A shaft under a grinder's table carries this gear, which drives the table through a rack when the operator turns a knob at the shaft's other end. The 11.96 mm shaft leaves a bronze bush flush with the saddle's face; measured out from that face, the rack (module 1.5, 20 degrees) lies at 6 to 21 mm with its pitch line 25.5 mm above the shaft's axis, a flat 5 mm from the axis is centred at 26.5 mm, the shaft ends at 32 mm and a sheet skirt hangs at 38 mm, while a wall of the saddle stands 29 mm beside the axis, its corner rounded 10 mm. Stroking takes 40 N at the rack, or 70 N if the table is forced square into the wheel, the gear must also stop the shaft from being pulled out toward the knob, and 300 a year will work in abrasive dust.

The pitch line fixes the tooth count: 2 x 25.5 / 1.5 = 34. The tips then run at 27 mm radius, 2 mm from the saddle's wall and about 1 mm from its rounded corner. The teeth are 15 mm wide, like the rack. At 70 N their root stress is about 70 / (15 x 1.5 x 0.37) = 8 MPa, so C45 needs no hardening. They are cut 0.12 mm thin, so that the mesh doesn't bind.

The blank is turned and reamed, then hobbed on its bore, which keeps the teeth true to the shaft.

On the outer side a hub of 26 x 11 mm takes an M6 set screw on the shaft's flat, clear of the teeth. It ends flush with the shaft, 6 mm from the skirt. On the inner side a 20 mm boss reaches to 0.1 mm from the bush. It spaces the teeth under the rack and bears on the bush when the knob is pulled.

CAD program (build123d, mm):

```python
"""Pinion. The teeth's middle is z = 0; the set screw lies along x."""

from math import acos, cos, degrees, pi, radians, sin, tan
from build123d import *

X = Vector(1, 0, 0)
Z = Vector(0, 0, 1)
ORIGIN = (0, 0, 0)
CUT = Mode.SUBTRACT
SADDLE_STEP = (27, 59)  # the corner that is cut away for the pinion
MODULE, PINION_TEETH, PRESSURE_ANGLE, BACKLASH = 1.5, 34, 20, 0.12
PINION_R = MODULE * PINION_TEETH / 2
PINION_HUB = (26, 11)
RACK_X = 40.5
RACK_SIDE = 15
TRAVERSE_D = 12
BUSH_D = 16
PINION_SCREW_X = RACK_X + RACK_SIDE / 2 + PINION_HUB[1] / 2
SET_SCREW_LEAN = 40


def polar(radius, angle):
    return radius * cos(radians(angle)), radius * sin(radians(angle))


def aim(at, way, across=None):
    """A place whose z points along way, and whose x along across."""
    return Plane(Vector(at), x_dir=across, z_dir=way).location


def boss(d, places, way, height, mode=Mode.ADD):
    with Locations(*[aim(at, way) for at in places]):
        Cylinder(d / 2, height, align=(Align.CENTER, Align.CENTER, Align.MIN), mode=mode)


def drill(d, places, way, depth):
    boss(d, places, way, depth, CUT)


base, root, tip = PINION_R * cos(radians(PRESSURE_ANGLE)), PINION_R - 1.25 * MODULE, PINION_R + MODULE

def involute(r):
    return tan(acos(base / r)) - acos(base / r)

def half(r):
    return degrees((pi * MODULE / 2 - BACKLASH) / 2 / PINION_R + involute(PINION_R) - involute(max(r, base)))

step = 360 / PINION_TEETH
with BuildPart() as pinion:
    with BuildSketch(Plane.XY.offset(-RACK_SIDE / 2)):
        with BuildLine():
            for at in (k * step - SET_SCREW_LEAN for k in range(PINION_TEETH)):
                for side in (-1, 1):
                    Line(polar(root, at + side * half(root)), polar(base, at + side * half(base)))
                    ThreePointArc(*[polar(r, at + side * half(r)) for r in (base, PINION_R, tip)])
                ThreePointArc(*[polar(tip, at + side * half(tip)) for side in (-1, 0, 1)])
                ThreePointArc(polar(root, at + half(root)), polar(root, at + step / 2), polar(root, at + step - half(root)))
        make_face()
    extrude(amount=RACK_SIDE, dir=Z)
    boss(PINION_HUB[0], [ORIGIN], Z, RACK_SIDE / 2 + PINION_HUB[1])
    boss(BUSH_D + 4, [ORIGIN], -Z, RACK_X - SADDLE_STEP[0] - 0.1)
    Hole(TRAVERSE_D / 2)
    drill(6, [(0, 0, PINION_SCREW_X - RACK_X)], X, PINION_HUB[0] / 2)

result = pinion.part
```
